An M8 stud hangs from a plastic saddle under an instrument pod, and plastic won't hold its preload. Design a liner that does, and that also seals. 80 a year.

Zero is the saddle's lower face, where a cross beam presses with a flat 25 mm wide; measure upward. The saddle is 15 mm thick here. The stud's shoulder, bearing out to 11.2 mm diameter, sits against your part at zero. Above it come 2 mm of plain 8 mm shank, then a groove from 2 to 4.5 mm with a 6.2 mm root, holding a 6 × 1.5 O-ring. At 15 mm a 24 mm washer and a nut draw it tight with 6 N m, about 3.8 kN.

The O-ring goes in with the stud from below and mustn't be cut. Aim for 20 to 25 % squeeze. Your part mustn't turn in the saddle as the nut is tightened. Spray, some salt.

The sleeve runs the full 15 mm from shoulder to washer, so the preload stays in metal. I mill it from 6061 aluminium and anodise it.

- Bore: 8.5 mm, reamed. On its 6.2 mm root the cord is about 1.48 mm thick and has 1.15 mm of room, so it is squeezed 22 %.
- Lead-in: the fitted ring is 9.16 mm across, and a square edge would shave it. A 20 degree cone, 1.4 mm long, opens the mouth to 9.5 mm, with both its edges rounded. It ends before the groove's place at 2 mm, so the ring seals in the full bore.
- Flange: 24 × 26 mm and 4 mm thick. Its corners key it against turning, and 24 mm stays within the beam's 25 mm flat.
- Boss: 14 mm across. Boss and flange are bonded into the saddle, because the O-ring seals only the bore and water could otherwise pass round the outside.

The lead-in costs bearing area. The shoulder touches from 9.8 to 11.2 mm, 23 mm², so 3.75 kN presses with 162 MPa against a yield of about 240. The nut must not be tightened much past 6 N m.

The part in FreeCAD (millimetres):

```python
"""Stud sleeve. Takes the stud's preload through the saddle; its flange is keyed there against turning."""

import math
import FreeCAD as App
import Part
from FreeCAD import Vector

SADDLE_BOSS = 15
STUD_SLEEVE_D, STUD_SLEEVE_BORE, STUD_FLANGE, STUD_FLANGE_T = 14, 8.5, (24, 26, 4), 4
STUD_LEAD_L, STUD_LEAD_ANGLE, STUD_LEAD_R = 1.4, 20, 0.2  # the sleeve's lead-in for the O-ring, with rounded edges, to ISO 3601-2
STUD_MOUTH_R = STUD_SLEEVE_BORE / 2 + STUD_LEAD_L * math.tan(math.radians(STUD_LEAD_ANGLE))


def rounded(w, h, r, t):
    box = Part.makeBox(w, h, t, Vector(-w / 2, -h / 2, 0))
    return box.makeFillet(r, [e for e in box.Edges if e.BoundBox.ZLength > t / 2])


p = rounded(*STUD_FLANGE, STUD_FLANGE_T)
p = p.fuse(Part.makeCylinder(STUD_SLEEVE_D / 2, SADDLE_BOSS)).removeSplitter()
p = p.cut(Part.makeCylinder(STUD_SLEEVE_BORE / 2, SADDLE_BOSS + 2, Vector(0, 0, -1)))
p = p.cut(Part.makeCone(STUD_MOUTH_R, STUD_SLEEVE_BORE / 2, STUD_LEAD_L))
lead = [f for f in p.Faces if isinstance(f.Surface, Part.Cone)][0]
p = p.makeFillet(STUD_LEAD_R, [e for e in lead.Edges if isinstance(e.Curve, Part.Circle)])

result = p
Part.show(result)
```
